Please design the shelf that carries a robot's boards and also keeps its battery down. Datum: robot's middle, x left, y rear, heights from the ground.

The battery's top is at 208, with 4 mm above it for foam pads. On a jolt it may push up with 100 N. Its terminal block, 36 × 24 and 14 high, rises at (−20, 120). The shelf rests on ledges at height 212, with M4 threads at (±55, ±146). Side walls stand at x ±87 and end walls at y ±160.

Boards stand on 10 mm pressed-in M3 standoffs at:
- power board: x −74, 0 and 74; y −2 and 86
- computer: x ±50; y −128 and −28
- gyro: x −72; y −103 and −73

Both large boards need air underneath. The shelf comes out whenever the battery does. 300 a year.

Weight matters each time this is lifted out, so I choose 2 mm aluminium. 5052 is soft enough for standoffs to be pressed in and bends without cracking. The sheet is laser-cut, and the twelve standoff holes are drilled in a jig.

Between its end screws it spans 292 mm. A flat sheet would bow about 4 mm under the battery's 100 N. Two lips, 14 mm high along the sides, bring that down to about 0.2 mm.

It measures 170 × 308 mm, which leaves 2 mm at each side wall and 6 mm at the ends for lifting it out.

The opening for the terminal block is 48 × 36 mm, 6 mm clear all round. It lies off centre, so a battery put in the wrong way round stops the tray from seating. Four slots of 60 × 10 mm under each large board let air through.

The model, in FreeCAD:

```python
"""Electronics tray. Its pads hold the battery down."""

import FreeCAD as App
import Part
from FreeCAD import Vector

BRACKET_T = 2
WELL_Z = 82
CLEARANCE = {3: 3.4, 4: 4.5, 6: 6.6, 8: 9}
PAD_GAP = 4
BATTERY_H = 120
BATTERY_Z = WELL_Z + BRACKET_T + PAD_GAP
BATTERY_HEAD = (-20, 120)
HEAD_W = 36
HEAD_L = 24
HEAD_PLAY = 6
TRAY_Z, TRAY_X, TRAY_Y, TRAY_LIP = BATTERY_Z + BATTERY_H + PAD_GAP, 85, 154, 14
TRAY_SCREW_X, TRAY_SCREW_Y = 55, 146
TRAY_SCREWS = [(sx * TRAY_SCREW_X, sy * TRAY_SCREW_Y) for sx in (-1, 1) for sy in (-1, 1)]
STANDOFF_D = 4.2
BOARD_Y = 42
BOARD_HOLES = [(x, y) for x in (-74, 0, 74) for y in (-44, 44)]
COMPUTER_Y = -78
COMPUTER_HOLES = 100
GYRO, GYRO_HOLES = (-72, -88), 30
STANDOFFS = [
    *[(x, BOARD_Y + y) for x, y in BOARD_HOLES],
    *[(sx * COMPUTER_HOLES / 2, COMPUTER_Y + sy * COMPUTER_HOLES / 2) for sx in (-1, 1) for sy in (-1, 1)],
    *[(GYRO[0], GYRO[1] + s * GYRO_HOLES / 2) for s in (-1, 1)],
]


def block(half_x, half_y, z, height, radius):
    """A box centred on the Z axis, its two long bottom edges rounded."""
    box = Part.makeBox(2 * half_x, 2 * half_y, height, Vector(-half_x, -half_y, z))
    edges = [e for e in box.Edges if abs(e.CenterOfMass.z - z) < 1e-6 and abs(e.CenterOfMass.y) < 1e-6]
    return box.makeFillet(radius, edges)


def slot(x, y, length, width):
    """A cutter for a slot along Y, through the tray's floor."""
    r, h = width / 2, (length - width) / 2
    a, b = Vector(x + r, y - h, TRAY_Z), Vector(x + r, y + h, TRAY_Z)
    c, d = Vector(x - r, y + h, TRAY_Z), Vector(x - r, y - h, TRAY_Z)
    wire = Part.Wire([
        Part.LineSegment(a, b).toShape(),
        Part.Arc(b, Vector(x, y + h + r, TRAY_Z), c).toShape(),
        Part.LineSegment(c, d).toShape(),
        Part.Arc(d, Vector(x, y - h - r, TRAY_Z), a).toShape(),
    ])
    return Part.Face(wire).extrude(Vector(0, 0, BRACKET_T))


# the bent sheet: inside radius BRACKET_T, outside radius twice that
outside = block(TRAY_X, TRAY_Y, TRAY_Z, TRAY_LIP, 2 * BRACKET_T)
inside = block(TRAY_X - BRACKET_T, TRAY_Y + 1, TRAY_Z + BRACKET_T, TRAY_LIP, BRACKET_T)
tray = outside.cut(inside)

# air under the boards
cutters = [slot(x, y, 60, 10) for y in (COMPUTER_Y, BOARD_Y) for x in (-30, -10, 10, 30)]

head_x, head_y = HEAD_W + 2 * HEAD_PLAY, HEAD_L + 2 * HEAD_PLAY
head = Part.makeBox(
    head_x, head_y, BRACKET_T,
    Vector(BATTERY_HEAD[0] - head_x / 2, BATTERY_HEAD[1] - head_y / 2, TRAY_Z),
)
corners = [e for e in head.Edges if e.BoundBox.ZLength > BRACKET_T / 2]
cutters.append(head.makeFillet(HEAD_PLAY, corners))

for d, places in ((STANDOFF_D, STANDOFFS), (CLEARANCE[4], TRAY_SCREWS)):
    for x, y in places:
        cutters.append(Part.makeCylinder(d / 2, BRACKET_T, Vector(x, y, TRAY_Z)))

result = tray.cut(cutters)
Part.show(result)
```
